Inside a fuse link's indicator, a small carrier links three things: the wire that holds it down, the spring that pushes it up and the plug that bears the flag. When the wire melts, the carrier rises 6 mm.

Requirements, all on one axis:

- The wire is 0.2 mm thick with a head 0.45 mm across and 0.15 mm high. It is dropped in from above and must hang by its head, low in the carrier.
- The spring is 4.8 mm outside and 4.0 mm inside, compressed to 7 mm. It pushes up with 3.4 N, and stands on a floor that the carrier mustn't touch.
- The surrounding bore is 5.4 mm.
- A brass plug is pressed in from above, down to the wire's head.
- Current for the indicator passes from wire to spring.

Annual quantity 300,000.

Brass C260 conducts and can be deep-drawn into a flanged thimble with an even 0.2 mm wall.

Its body is 3.4 mm outside, 0.3 mm clear of the spring all round. The flange is 5 mm: wide enough to cover the spring's 4.8 mm coil, and 0.2 mm short of the bore on each side, so it slides freely.

The floor is a funnel at 18° with a 0.3 mm hole. A wire dropped in from above finds the hole, and its 0.45 mm head stops there. The load on the head's rim is modest: 3.4 N over about 0.09 mm² is 38 MPa.

The thimble is 5 mm deep at its wall and about 5.5 mm at the funnel's tip. With the spring at 7 mm, the tip stays clear of the floor below. The 3 mm bore takes the plug's press fit.

The part in CadQuery (millimetres):

```python
"""Retainer."""

from math import cos, radians, tan
import cadquery as cq

WIRE_HOLE, FUNNEL = 0.3, 18  # 0.05 mm of room all round the wire; slope of the floor that leads it in
CUP_T = 0.2
RETAINER_D, RETAINER_H, RETAINER_FLANGE = 3.4, 5, 5
SLOPE = tan(radians(FUNNEL))
d = RETAINER_D
h = RETAINER_H
t = CUP_T
flange = RETAINER_FLANGE

wall, floor = (d - t) / 2, t / 2 - h
bend = 2.5 * t  # bend radius at mid-thickness
hole_r, inner_r, outer_r = WIRE_HOLE / 2, wall - t / 2, wall + t / 2
half_floor = t / 2 / cos(radians(FUNNEL))  # half the floor's thickness, measured along Z


def floor_z(r):
    """Height of the middle of the sloping floor at radius r."""
    return floor - SLOPE * (wall - r)


outer_bottom = (outer_r, floor_z(outer_r) - half_floor)
outer_top = (outer_r, -t)
inner_top = (inner_r, 0)
inner_bottom = (inner_r, floor_z(inner_r) + half_floor)
hole_bottom = (hole_r, floor_z(hole_r) - half_floor)
hole_top = (hole_r, floor_z(hole_r) + half_floor)

nearest = cq.selectors.NearestToPointSelector
profile = (
    cq.Sketch()
    .polygon(
        [
            hole_bottom,
            outer_bottom,
            outer_top,
            (flange / 2, -t),
            (flange / 2, 0),
            inner_top,
            inner_bottom,
            hole_top,
            hole_bottom,
        ]
    )
    .vertices(nearest(outer_bottom) + nearest(inner_top))
    .fillet(bend + t / 2)
    .reset()
    .vertices(nearest(inner_bottom) + nearest(outer_top))
    .fillet(bend - t / 2)
    .reset()
)

result = cq.Workplane("XZ").placeSketch(profile).revolve(360, (0, 0, 0), (0, 1, 0))
```
